This part carries a soft tyre on the drive shaft of a small indoor robot car. We need 20,000 a year. Take the middle plane of the tyre as datum and measure inboard from it.

The plastic shaft is 5.4 mm across with two flats 3.7 mm apart. It ends 4.1 mm inboard and has a 1.5 mm hole in its end; its shoulder is 12.6 mm inboard. The car's side wall has its outer face 9 mm inboard, with an 11.4 mm hole round the shaft. Screw heads on that wall reach to 7.3 mm inboard, within 25 mm of the axis.

The tyre is 14 mm wide, with a 54.2 mm bore that should be stretched by about 2 %. A groove 3 mm wide and 0.8 mm deep runs round the middle of its bore.

The motor stalls at 0.08 N m when a child holds the wheel. The wheel must come off for repair.

The shaft's flats can drive the wheel directly, so I make the hub as one ABS moulding without a metal insert. The seat is 8.1 mm deep. Draft opens the seat by 0.17 mm toward its mouth, and it grips by 0.02 mm at the bottom. So at stall the flats bear on only about the last 2 mm, where the plastic gives some 0.02 mm a side: about 31 N on 2 × 2 mm, a mean of 8 MPa. The pressure fades toward the mouth and toward the middle of each flat, so at the bottom the flats' edges see about four times the mean, roughly 30 MPa, and ABS yields at about 40. A 2 mm tapping screw clamps a 2 mm floor to the shaft's end and comes out for repair.

The nave is 9.4 mm across, 1 mm clear of the wall's hole all round. A 2 mm web with six spokes joins it to the rim, and a 1.2 mm rib stiffens each spoke from behind.

The rim is 55.2 mm across, which stretches the tyre 1.8 %, and its ridge fills the tyre's groove. The mould parts through that ridge and is gated there, so the tyre hides both marks.

CAD program (FreeCAD, mm):

```python
"""Wheel hub. z = 0 is the tyre's middle plane and +z points outboard, so places inboard are negative.

GEARBOX_X and WHEEL_X count from the car's middle plane, SHAFT_END from the gearbox's.
"""

import math
import FreeCAD as App
import Part
from FreeCAD import Vector

DRAFT = 0.6
SLOPE = math.tan(math.radians(DRAFT))
TAPPING_HOLE = 2.2
WHEEL_X = 57.5
RIM_R, RIM_W, RIM_T = 27.6, 14, 1.7
RIDGE_W = 3
RIDGE_H = 0.8
WEB_T = 2
SPOKES = 6
SPOKE_W = 6
NAVE_D = 9.4
NAVE_L = 12.2
GEARBOX_X = 35
SHAFT_D, SHAFT_AF = 5.4, 3.7  # the double-D shaft of a TT gearmotor
SHAFT_END = 18.4
SHAFT_SEAT_Z = GEARBOX_X + SHAFT_END - WHEEL_X  # in the wheel
PRESS = 0.02  # interference of a pin, shaft or plug in plastic


def outline(corners):
    """A polygon in the XZ plane through (x, z) or (x, z, radius) corners."""
    points = [Vector(c[0], 0, c[1]) for c in corners]
    edges = []
    first = last = None
    for i, corner in enumerate(corners):
        p = points[i]
        start = end = p
        arc = None
        if len(corner) == 3:
            radius = corner[2]
            back = (points[i - 1] - p).normalize()
            ahead = (points[(i + 1) % len(points)] - p).normalize()
            angle = back.getAngle(ahead) / 2
            start = p + back * (radius / math.tan(angle))
            end = p + ahead * (radius / math.tan(angle))
            middle = p + (back + ahead).normalize() * (radius / math.sin(angle) - radius)
            arc = Part.Arc(start, middle, end).toShape()
        if last is None:
            first = start
        else:
            edges.append(Part.LineSegment(last, start).toShape())
        if arc:
            edges.append(arc)
        last = end
    edges.append(Part.LineSegment(last, first).toShape())
    return Part.Face(Part.Wire(edges))


def flatted(d, across, z):
    """A circle with two flats."""
    r, y = d / 2, across / 2
    x = math.sqrt(r ** 2 - y ** 2)
    a, b, c, e = Vector(x, -y, z), Vector(x, y, z), Vector(-x, y, z), Vector(-x, -y, z)
    return Part.Wire([
        Part.Arc(a, Vector(r, 0, z), b).toShape(),
        Part.LineSegment(b, c).toShape(),
        Part.Arc(c, Vector(-r, 0, z), e).toShape(),
        Part.LineSegment(e, a).toShape(),
    ])


def ridge(r):
    return [(r, -RIDGE_W / 2), (r + RIDGE_H, -RIDGE_W / 2 + 0.4), (r + RIDGE_H, RIDGE_W / 2 - 0.4), (r, RIDGE_W / 2)]


def polar(shape):
    """A copy of the shape for each spoke."""
    return [shape.rotated(Vector(0, 0, 0), Vector(0, 0, 1), i * 360 / SPOKES) for i in range(SPOKES)]


half, inner_r, lean = RIM_W / 2, RIM_R - RIM_T, RIM_W * SLOPE
section = [(0, -NAVE_L), (NAVE_D / 2, -NAVE_L), (NAVE_D / 2 + 0.15, 0, 0.8), (inner_r, 0, 0.8), (inner_r + lean, -half), (RIM_R - 0.4, -half), (RIM_R - lean, -half + 0.8),
           *ridge(RIM_R), (RIM_R - lean, half - 0.8), (RIM_R - 0.4, half), (inner_r + lean, half), (inner_r, WEB_T, 0.8),
           (6.4, WEB_T, 0.6), (6, WEB_T + 3), (4.6, WEB_T + 3), (4.3, WEB_T), (2.4, WEB_T), (2.3, SHAFT_SEAT_Z + WEB_T), (0, SHAFT_SEAT_Z + WEB_T)]
hub = outline(section).revolve(Vector(0, 0, 0), Vector(0, 0, 1), 360)

# six spokes, each with a rib behind it
windows = Part.makeCylinder(inner_r - 2.5, WEB_T).cut(Part.makeCylinder(9.5, WEB_T))
windows = windows.cut(polar(Part.makeBox(inner_r, SPOKE_W, WEB_T, Vector(0, -SPOKE_W / 2, 0))))
windows = windows.makeFillet(1.5, [e for e in windows.Edges if e.BoundBox.ZLength > WEB_T / 2])
hub = hub.cut(windows)
rib = Part.makeBox(inner_r - NAVE_D / 2 + 1, 1.2, 3, Vector(NAVE_D / 2 - 0.5, -0.6, -3))
hub = hub.fuse(polar(rib)).removeSplitter()

# the flats of the TT shaft drive this seat, and the wheel screw clamps its floor to the shaft's end
ease = 2 * (NAVE_L + SHAFT_SEAT_Z) * SLOPE
seat = Part.makeLoft([flatted(SHAFT_D + more, SHAFT_AF + more, z) for z, more in ((-NAVE_L, ease - PRESS), (SHAFT_SEAT_Z, -PRESS))], True, True)
hub = hub.cut(seat)
hub = hub.cut(Part.makeCone(SHAFT_D / 2 + 0.4, SHAFT_AF / 2 - 0.2, 1, Vector(0, 0, -NAVE_L)))
hub = hub.cut(Part.makeCylinder(TAPPING_HOLE / 2, NAVE_L, Vector(0, 0, -NAVE_L)))

result = hub.removeSplitter()
Part.show(result)
```
